A sewer camera's neck needs a housing that covers its rotate drive and plugs into the crawler, by hand and often. Take the crawler's nose face as zero. Ahead of it, the neck's front housing offers a 54.2 mm pilot from 77 to 69.5 mm, four M3 holes round it at 73 mm, and an O-ring for a 53 mm bore at 66 mm. A 51 mm circuit board ends at 17.6 mm and needs 9 mm behind it for leads. The 16 mm rotate motor, its middle 18.3 mm above the axis, runs past the board and ends at 7.2 mm. Into the nose runs a stepped socket: 34 mm bore to 7.2 mm deep, 32 mm to 12.6 and 30 mm to 20.3. Two opposed M5 cone-point screws enter it at 4.0 mm, and a 3.1 mm hole 21 mm above the axis sets the angle. A 16 mm contact insert, 10 mm long, faces the crawler. Pressure is 1 bar either way, and the crawler's 88 N may rest on the camera 152 mm ahead. Yearly need: 150.

Cone points bear on the same spots at every head change, and the wall round the drive has to be thin yet survive knocks. Stainless 303, turned from bar, suits both.

The can is 58 mm outside with a 53 mm bore. Pressure gives only 0.1 × 26.5 / 2.5 = 1.1 MPa. The mouth opens to 54.2 mm, so the O-ring passes the screw holes untouched before a 30 degree cone squeezes it.

The spigot has steps of 34, 32 and 30 mm, with an O-ring groove in each of the last two, so both seal only at the end of the push. The cone dimples sit at 3.8 mm, 0.2 mm short of the screws; tightening them pulls the shoulder home. With 88 N on the camera, the spigot's root sees about 3.5 MPa.

A blind 3 mm hole takes the clocking pin. It leaves 1.2 mm of floor, so no water gets past the seals.

CAD program (FreeCAD, mm):

```python
"""Coupling can. z runs toward the crawler, whose nose face lies at z = 152; y is up."""

import math
import FreeCAD as App
import Part
from FreeCAD import Vector

CLEAR = {1.6: 1.8, 2: 2.4, 2.5: 2.9, 3: 3.4, 4: 4.5, 5: 5.5, 6: 6.6}
SINK = 0.1  # countersunk heads lie this far under the face
GROOVE_W = 2
GROOVE_H = 1.15
LEAD = 0.4  # lead-in chamfer
DOWEL_PRESS = 0.01  # holes that grip an m6 dowel are reamed this much under size
PLAY = 0.04  # clearance of pilots, taken off the shaft
SEAL_LEAD = math.tan(math.radians(30))  # slope of every cone that a seal is pushed over
INSERT_RIB = (5, 1, 1.8)  # a round rib keys each contact insert in its shell: diameter, height, length
NECK_D, NECK_BORE = 58, 53
CAN_MOUTH_D, CAN_MOUTH_END = 54.2, 83  # wider than the free O-ring, so that the screw holes pass it untouched
CAN_FRONT = 75
CAN_SCREW_Z = 79
CAN_FLOOR, BODY_FRONT, SPIGOT_END = 145.3, 152, 172
SPIGOT_COLLAR_D, SPIGOT_COLLAR_END = 34, 159  # the lock screws enter on this diameter, which the free O-rings don't touch
SPIGOT_STEPS = [(32, 162.4, 164.4), (30, 167.8, 170)]
AIR_ROOM_D = 19.6
LOCK_Z, LOCK_DRAW, LOCK_DIMPLE, CLOCK_PIN = 156, 0.2, (5, 1.5, 3), (0, 21)  # cone points draw the head home by offset dimples: mouth, drill, depth
CLOCK_PIN_DEEP = 5.5  # blind, so that no water passes the spigot's seals
INSERT_D = 16


def seal_groove(d, z):
    """Corners of an O-ring groove in a spigot of diameter d, toward +z."""
    floor = round(d - 2 * GROOVE_H, 1)
    return [(d - PLAY, z - GROOVE_W / 2), (floor, z - GROOVE_W / 2), (floor, z + GROOVE_W / 2), (d - PLAY, z + GROOVE_W / 2)]


SPIGOT_RISERS = [(SPIGOT_COLLAR_D, SPIGOT_COLLAR_END), SPIGOT_STEPS[0][::2]]  # from what diameter each step starts, and where
COUPLING_CAN = [(CAN_MOUTH_D, CAN_FRONT, 0.3), (NECK_D, CAN_FRONT, 0.3), (NECK_D, BODY_FRONT, 1.5), (SPIGOT_COLLAR_D - PLAY, BODY_FRONT), (SPIGOT_COLLAR_D - PLAY, SPIGOT_COLLAR_END, LEAD),
                *(p for (_, start), (d, seal, end) in zip(SPIGOT_RISERS, SPIGOT_STEPS) for p in ((d - PLAY, start), *seal_groove(d, seal), (d - PLAY, end, 0.3))),
                (AIR_ROOM_D, SPIGOT_STEPS[-1][2]), (AIR_ROOM_D, SPIGOT_END), (INSERT_D, SPIGOT_END, LEAD), (INSERT_D, SPIGOT_END - 10), (12, SPIGOT_END - 10), (12, CAN_FLOOR), (NECK_BORE, CAN_FLOOR),
                (NECK_BORE, CAN_MOUTH_END + (CAN_MOUTH_D - NECK_BORE) / 2 / SEAL_LEAD), (CAN_MOUTH_D, CAN_MOUTH_END)]


def corners(points):
    """The corners of a turned section in the XZ plane, its chamfers cut."""
    plain, out = [Vector(p[0] / 2, 0, p[1]) for p in points], []
    for i, p in enumerate(points):
        around = (plain[i - 1], plain[(i + 1) % len(plain)]) if len(p) > 2 else ()
        out += [plain[i] + (q - plain[i]).normalize() * p[2] for q in around] or [plain[i]]
    return out


def turned(points):
    section = corners(points)
    face = Part.Face(Part.makePolygon(section + section[:1]))
    return face.revolve(Vector(0, 0, 0), Vector(0, 0, 1), 360)


def stepped(points):
    """The room of a stepped bore."""
    return turned([(0, points[0][1]), *points, (0, points[-1][1])])


def sunk_hole(d, depth):
    """Clearance hole and countersink for an ISO 10642 screw."""
    rim = 2.24 * d + 2 * SINK
    return stepped([(rim, 0), (CLEAR[d], (CLEAR[d] - rim) / 2), (CLEAR[d], -depth)])


def facing(origin, z_dir):
    """Placement at origin with its z along z_dir, which is +x or -x."""
    x_dir = Vector(0, 1, 0)
    return App.Placement(origin, App.Rotation(x_dir, z_dir.cross(x_dir), z_dir, "ZXY"))


def rib_centre(insert_d):
    return insert_d / 2 + INSERT_RIB[1] - INSERT_RIB[0] / 2


def insert_rib(insert_d, z):
    """The notch for the rib on the +x side of an insert; it runs from z toward -z."""
    return Part.makeCylinder(INSERT_RIB[0] / 2, INSERT_RIB[2], Vector(rib_centre(insert_d), 0, z - INSERT_RIB[2]))


CAN_SCREWS = [App.Placement(Vector(0, 0, 0), App.Rotation(Vector(0, 0, 1), 90 * k)) * facing(Vector(NECK_D / 2, 0, CAN_SCREW_Z), Vector(1, 0, 0)) for k in range(4)]
DIMPLES = [facing(Vector(s * (SPIGOT_COLLAR_D - PLAY) / 2, 0, LOCK_Z - LOCK_DRAW), Vector(s, 0, 0)) for s in (-1, 1)]

mouth, drill, deep = LOCK_DIMPLE
can = turned(COUPLING_CAN)

screw_hole = sunk_hole(3, 3)
for place in CAN_SCREWS:
    can = can.cut(screw_hole.transformed(place.toMatrix()))

can = can.cut(Part.makeCylinder((3 - DOWEL_PRESS) / 2, CLOCK_PIN_DEEP, Vector(*CLOCK_PIN, BODY_FRONT - CLOCK_PIN_DEEP)))
can = can.cut(insert_rib(INSERT_D, SPIGOT_END))

dimple = turned([(0, 0), (mouth, 0), (drill, (drill - mouth) / 2), (drill, 0.3 * drill - deep), (0, -deep)])
for place in DIMPLES:
    can = can.cut(dimple.transformed(place.toMatrix()))

result = can
Part.show(result)
```
